Two battery packs lie side by side on top of a drone's plastic tank, and this plate is their seat. Each pack is 76 mm wide, 190 mm long and 65 mm high and weighs 2 kg. They are held by two straps, 20 mm wide and 1.5 mm thick, that pass round both packs 50 mm either side of the middle. The tank offers four raised pads with M4 inserts at x = ±45, y = ±104 mm from the same middle, but a moulded tank may be 1% larger or smaller. A hard landing presses the packs down with 118 N. They are changed many times a day, sliding in lengthways, and the straps must not chafe. Spray and dust reach the plate. Build rate: 2,000 a year.

A flat seat with many slots is a laser job. I cut it from 2.0 mm 5052 sheet, which resists corrosion, tumble it to round the slot edges for the straps, and anodise it. A 1.9 mm plate would be 8 g lighter, but 1.9 mm is a steel gauge, and 5052 is stocked at 2.0 mm.

The plate is 160 x 226 mm. That is 8 mm wider than the two packs, and long enough for the screws to lie beyond the packs' ends. Their heads are 2.2 mm high, so a pack is lifted over them as it slides in. The four screw slots point at the plate's middle, the way the tank shrinks, with 1.1 mm of travel each way. This matches 1% of their 113 mm distance.

The strap slots are 26 x 4 mm, in three rows across the plate. The outermost stand at the packs' outer faces, so that the straps pull straight down. Twenty slanted slots, 48 x 5 mm, take out 25 g.

The part in CadQuery (millimetres):

```python
"""Battery plate."""

import math
import cadquery as cq

SIDES = (1, -1)
M4_CLEAR = 4.5
TANK_SCATTER = 0.01  # of any moulded size; holes and slots allow for it
PLATE_W, PLATE_L, SHEET = 160, 226, 2
PLATE_SCREWS = [(x, y) for x in (45, -45) for y in (104, -104)]
BATTERY = (76, 190, 65)  # 6S 16 Ah
STRAP_W = 20
STRAP_Y = 50


def tank_slots(places):
    """Screw slots that point at the tank's middle, the way it shrinks."""
    slots = cq.Workplane("XY")
    for x, y in places:
        travel = 2 * TANK_SCATTER * math.hypot(x, y)
        slots = slots.moveTo(x, y).slot2D(travel + M4_CLEAR, M4_CLEAR, math.degrees(math.atan2(y, x)))
    return slots.extrude(SHEET)


plate = (
    cq.Workplane("XY")
    .box(PLATE_W, PLATE_L, SHEET, centered=(True, True, False))
    .edges("|Z")
    .fillet(10)
    .cut(tank_slots(PLATE_SCREWS))
)
for side in SIDES:
    plate = (
        plate.faces(">Z")
        .workplane(origin=(side * 33, 0, 0))
        .rarray(1, 16, 1, 10)
        .slot2D(48, 5, side * 35)
        .cutThruAll()
    )
plate = (
    plate.faces(">Z")
    .workplane(origin=(0, 0, 0))
    .pushPoints([(x, y) for y in (-STRAP_Y, 0, STRAP_Y) for x in (-BATTERY[0], 9 - BATTERY[0], 0, BATTERY[0] - 9, BATTERY[0])])
    .slot2D(STRAP_W + 6, 4, 90)
    .cutThruAll()
)

result = plate
```
